A paint bottle for a handheld sprayer, 100,000 a year. It hangs under the gun's lid and has to carry at least 750 ml, with paint up to 1.3 kg in all. While spraying it is under air pressure, at worst 0.2 bar.

Take the rim as datum. The rim presses a foam ring, 79 mm outside and 34 mm inside, into the lid. The lid's thread is right-hand, pitch 5 mm, 78 mm across its crest and 82 mm across its root, and a little less than one turn long. The middle of its ridge runs from 11.5 to 6.7 mm below the rim. The lid's skirt, 86 mm across, ends 18.2 mm below the rim.

A pickup tube reaches 130.4 mm below the rim, with its end 23 mm off the axis, and can be turned all the way round. It should end a few millimetres above the floor. The gun's grip stands about 79 mm behind the bottle's axis, and fingers must pass between.

Contents are water-thinned paint. Our blow moulds have no base slide.

I blow it in HDPE with a 1.2 mm wall: tough, unharmed by the paint, and quick to make at this size. The body is 110 mm across, which leaves 24 mm for fingers in front of the grip. Up to the shoulder it holds 870 ml.

The neck is 77.2 mm across, with 1.5 turns of thread rising 2 mm. That gives 1.6 mm of overlap in the lid and 0.4 mm of play, enough for a blown neck. The wall follows the ridge, so no thick lump forms there.

The total height is 136.2 mm, which puts the floor 4.6 mm below the tube's end. The base corner has a 13 mm radius, so that the wall does not thin out there.

At 0.2 bar the side wall sees 0.02 x 53.8 / 1.2 = 0.9 MPa. The base is the weak place. Without a base slide it has to be flat, and it will bow outward under pressure, so it needs a pressure test.

The part in CadQuery (millimetres):

```python
"""Bottle, standing on z = 0, with its rim at z = 136.2.

The thread's start counts from the axis of the gun's barrel, AXIS_HEIGHT above the floor.
"""

import cadquery as cq

AXIS_HEIGHT = 203
BOTTLE_R, BOTTLE_WALL, NECK_R = 55, 1.2, 38.6
SHOULDER, SHOULDER_CROWN, NECK_FOOT, RIM = 98, (51, 105.5), 115, 136.2  # above the floor
BOTTLE_THREAD = (5, 39.8, -77.5, 0.36)
BOTTLE_OVERLAP = 1.6


def thread(size, root, crest, turns):
    """A right-hand ridge about z."""
    pitch, radius, start, slope = size
    way = 1 if crest > root else -1
    half = lambda r: 0.2 * pitch - way * slope * (r - radius)
    edge = crest - 0.1 * way
    corners = [(root, -half(root)), (edge, -half(edge)), (crest, 0), (edge, half(edge)), (root, half(root))]
    helix = cq.Wire.makeHelix(pitch, pitch * turns, radius)
    ridge = cq.Workplane("XZ").polyline(corners).close().sweep(helix, isFrenet=True, transition="transformed")
    return ridge.translate((0, 0, start))


def bottle_body(wall):
    """The bottle's outside (wall = 0) or its room."""
    r, neck = BOTTLE_R - wall, NECK_R - wall
    # a flat base, as the mould has no base slide
    points = [(0, wall), (r, wall), (r, SHOULDER - 0.25 * wall), (SHOULDER_CROWN[0] - 0.75 * wall, SHOULDER_CROWN[1] - 0.65 * wall),
              (neck, NECK_FOOT - 0.5 * wall), (neck, RIM), (0, RIM)]
    side = cq.Sketch().polygon([*points, points[0]])
    for (x, y), radius in zip(points[1:5], (13 - wall, 4 - wall, 25 - wall, 2 + wall)):
        side = side.vertices(cq.selectors.NearestToPointSelector((x, y, 0))).fillet(radius).reset()
    body = cq.Workplane("YZ").placeSketch(side).revolve(360, (0, 0, 0), (0, 1, 0))
    pitch, radius, start, slope = BOTTLE_THREAD  # the wall follows the thread
    return body.union(
        thread((pitch, radius - 2.5 * wall, AXIS_HEIGHT + start, slope), neck - 0.3, radius + BOTTLE_OVERLAP / 2 - 1.3 * wall, 1.5)
    )


result = bottle_body(0).cut(bottle_body(BOTTLE_WALL))
```
